A drone's battery slides into a bay under its belly from behind; this piece shuts the bay. Origin in the middle of the mouth, x across, y up, z into the bay.

- Bay: 64 x 55 mm inside, lower corners 3 mm radius, walls 1.2 mm and floor 1.4 mm, both 1.2 mm thicker over the first 6 mm from the mouth.
- M3 threaded bosses end level with the mouth at (-37.5, -20) and (37.5, 8).
- The pack's end lies at z 19. A foam pad between, 44 x 22 mm, centred at y -3.5, is to be squeezed from 10 to 7.5 mm.
- Two 4.4 mm leads and a thinner bundle leave the pack at y 15.5, within x ±14, and stay attached to it.
- Screw heads hang 1.7 mm below the bay's roof line, just behind the mouth.
- A hard stop throws the pack against it with 80 N.
- Opened at the mine, in gloves, without tools. 20 a year.

The door has to reach 11.5 mm into the bay to squeeze the pad by the right amount. I make it a hollow tub with a flange, powder-printed in PA12: 1 mm sides, a 1.6 mm floor, and 0.3 mm of play to the bay's walls. Its flat floor presses the foam evenly.

A rib 30 mm long stands in the middle of the hollow. It stiffens the floor behind the pad and gives gloved fingers something to pull.

The flange is 2.5 mm thick, with a 9 mm lug to each boss for a thumb screw. The line between the screws passes within 2.5 mm of the pad's middle, so they share the 80 N almost equally. A lug overhangs by 4.3 mm: 40 x 4.3 / (9 x 2.5² / 6) = 18 MPa, within PA12's strength. The unequal heights let the door fit one way only.

Its top is 2.2 mm below the bay's roof, to pass the screw heads. A 32 mm notch, open at the top, lets the door come up round the leads from below.

The part in FreeCAD (millimetres):

```python
"""Battery door."""

import math
import FreeCAD as App
import Part
from FreeCAD import Vector

WALL, SKIN = 1.2, 1  # the bay's walls; the tub's sides
PLAY = 0.3
M3_LOOSE = 3.4  # printed pieces
BOSS_D = 9
RIM_Z = -18
PAN_Z = RIM_Z - SKIN
BATTERY_L = 155
BATTERY_FRONT = 40
BAY_W, BAY_H, BAY_END, BAY_FLOOR, BAY_R = 64, 55, -134, 1.4, 3
PAD_H = 22
PAD_GAP = 7.5
PAD_Z = -50
PACK_END = BATTERY_FRONT - BATTERY_L
BAY_Z = PAN_Z - BAY_H / 2
DOOR_T, DOOR_FLOOR, DOOR_DEPTH = 2.5, 1.6, PACK_END - PAD_GAP - BAY_END
DOOR_GAP = 2.2  # the door passes under the heads of the cover screws
DOOR_SCREWS = [(-37.5, -20), (37.5, 8)]  # from the middle of the bay; unequal, so that the door fits one way only


def link(a, b, width):
    """A strip with round ends from a to b."""
    a, b = Vector(*a), Vector(*b)
    along = (b - a) * (width / 2 / (b - a).Length)
    side = Vector(-along.y, along.x, 0)
    return Part.Face(Part.Wire([
        Part.LineSegment(a - side, b - side).toShape(),
        Part.Arc(b - side, b + along, b + side).toShape(),
        Part.LineSegment(b + side, a + side).toShape(),
        Part.Arc(a + side, a - along, a - side).toShape(),
    ]))


def bay_section(sides, floor, top=0):
    """The bay's section about its middle, grown by so much."""
    x, y0, y1 = BAY_W / 2 + sides, -BAY_H / 2 - floor, BAY_H / 2 + top
    r = BAY_R + sides
    k = r * (1 - math.sqrt(0.5))
    return Part.Face(Part.Wire([
        Part.LineSegment(Vector(-x + r, y0), Vector(x - r, y0)).toShape(),
        Part.Arc(Vector(x - r, y0), Vector(x - k, y0 + k), Vector(x, y0 + r)).toShape(),
        Part.LineSegment(Vector(x, y0 + r), Vector(x, y1)).toShape(),
        Part.LineSegment(Vector(x, y1), Vector(-x, y1)).toShape(),
        Part.LineSegment(Vector(-x, y1), Vector(-x, y0 + r)).toShape(),
        Part.Arc(Vector(-x, y0 + r), Vector(-x + k, y0 + k), Vector(-x + r, y0)).toShape(),
    ]))


def make_battery_door():
    """Its z runs into the bay. A tub: its flat floor presses the foam pad against the pack's end as the thumb screws draw it home."""
    flange, tub, hollow = bay_section(WALL, BAY_FLOOR, -DOOR_GAP), bay_section(-PLAY, -PLAY, -DOOR_GAP), bay_section(-PLAY - SKIN, -PLAY - SKIN, -DOOR_GAP - SKIN)
    outside = Vector(0, 0, -DOOR_T)

    plates = [flange] + [link((x, y), (x / 2, y), BOSS_D) for x, y in DOOR_SCREWS]
    plates = [p.translated(outside).extrude(Vector(0, 0, DOOR_T)) for p in plates]
    tub = tub.extrude(Vector(0, 0, DOOR_DEPTH))
    tub = tub.makeChamfer(0.8, [e for e in tub.Edges if e.CenterOfMass.z > DOOR_DEPTH - 0.01])
    door = tub.multiFuse(plates).removeSplitter()
    door = door.cut(hollow.translated(outside).extrude(Vector(0, 0, DOOR_T + DOOR_DEPTH - DOOR_FLOOR)))

    # a rib to pull it by
    rib = Part.makeBox(30, DOOR_FLOOR, DOOR_T + DOOR_DEPTH, Vector(-15, PAD_Z - BAY_Z - DOOR_FLOOR / 2, -DOOR_T))
    door = door.fuse(rib).removeSplitter()

    # the leads' way
    leads_h = 2 * (PAN_Z - PAD_Z) - PAD_H - 2
    leads = Part.makeBox(32, leads_h, 2 * DOOR_DEPTH, Vector(-16, BAY_H / 2 - leads_h / 2, -DOOR_DEPTH))
    leads = leads.makeFillet(5, [e for e in leads.Edges if e.BoundBox.ZLength > DOOR_DEPTH])
    door = door.cut(leads)

    for x, y in DOOR_SCREWS:
        door = door.cut(Part.makeCylinder(M3_LOOSE / 2, DOOR_T + 2, Vector(x, y, -DOOR_T - 1)))
    return door.removeSplitter()


result = make_battery_door()
Part.show(result)
```
